A camera gimbal has three places where a flat motor must carry, or hang from, a tube arm lying across its face. One piece should do for all three. Datum: the motor's axis, with the arm along +x.

The motor is 69 mm across, with four M3 threads on a 30 mm circle, at 45° to the arm. Its leads come through a 12 mm hollow shaft and need a rubber bush that fits a 14 mm hole. In one place a 5 × 11 mm socket stands on the motor's face, centred at x = −28.

The arm, 25 mm in diameter, is held in clamp blocks 10 mm wide at x = 34 and 62, with M3 bolts at y = ±16. A 3 mm pin at x = 34, y = 0 sets its angle and enters your piece by 4 mm. An end-stop post with an M3 thread stands on the motor's side at x = 48.

A pull-out twists the piece about the arm with 10 N m. 240 a year.

Everything mates on two flat faces, so a flat plate is enough. It is laser-cut from 5 mm 6061-T6, and the threads and pin hole are then finished in a jig.

The plate is 42 mm wide, which leaves 5 mm from the bolts' centres to its edge. Twisted with 10 N m, it sees about 3 × 10,000 / (42 × 5²) = 29 MPa in shear, so stiffness and thread length set the thickness: the clamp bolts get 5 mm of M3 thread, and the pin has its 4 mm.

Behind the motor's axis the outline is a half circle of 21 mm radius, which passes the socket with 4.5 mm to spare. The other end stops at x = 68, 1 mm past the outer clamp. The end post's screw hole, at x = 48, falls between the two clamps, where the screw's head has room under the tube. A 14 mm hole at the axis takes the leads' bush.

The part in FreeCAD (millimetres):

```python
"""Gimbal lug."""

import math
import FreeCAD as App
import Part
from FreeCAD import Vector


def sin(degrees):
    return math.sin(math.radians(degrees))


def cos(degrees):
    return math.cos(math.radians(degrees))


def polar(radius, degrees):
    return radius * cos(degrees), radius * sin(degrees)


M3 = 3
M3_CLEAR = 3.2
BOOM_ANGLES = (45, 135, 225, 315)  # of the motor's screws, from the arm
CLAMP_W = 10
BOLT_V = 16
PIN_HOLE = 3.1
GIMBAL_PCD = 30
LOOM_HOLE, LUG_T, LUG_W, LUG_CLAMPS = 14, 5, 42, (34, 62)
END_POST_R = 48
LUG_POST = (END_POST_R, 0)
GIMBAL_SCREWS = [polar(GIMBAL_PCD / 2, a) for a in BOOM_ANGLES]
LUG_BOLTS = [(u, v) for u in LUG_CLAMPS for v in (BOLT_V, -BOLT_V)]


def holes(points, d):
    """Cylinders for round holes through the lug."""
    return [Part.makeCylinder(d / 2, LUG_T, Vector(x, y, 0)) for x, y in points]


def motor_face_holes():
    """Screw and loom holes for a gimbal motor."""
    return holes(GIMBAL_SCREWS, M3_CLEAR) + holes([(0, 0)], LOOM_HOLE)


length = LUG_CLAMPS[1] + CLAMP_W / 2 + 1
half = LUG_W / 2
r = 3  # corner radius at the free end
k = r * (1 - cos(45))

outline = Part.Wire([
    Part.makeLine(Vector(0, -half, 0), Vector(length - r, -half, 0)),
    Part.Arc(
        Vector(length - r, -half, 0),
        Vector(length - k, -half + k, 0),
        Vector(length, -half + r, 0),
    ).toShape(),
    Part.makeLine(Vector(length, -half + r, 0), Vector(length, half - r, 0)),
    Part.Arc(
        Vector(length, half - r, 0),
        Vector(length - k, half - k, 0),
        Vector(length - r, half, 0),
    ).toShape(),
    Part.makeLine(Vector(length - r, half, 0), Vector(0, half, 0)),
    Part.Arc(Vector(0, half, 0), Vector(-half, 0, 0), Vector(0, -half, 0)).toShape(),
])

lug = Part.Face(outline).extrude(Vector(0, 0, LUG_T))
lug = lug.cut(
    holes([LUG_POST], M3_CLEAR)
    + motor_face_holes()
    + holes(LUG_BOLTS, M3)
    + holes([(LUG_CLAMPS[0], 0)], PIN_HOLE)
)

result = lug
Part.show(result)
```
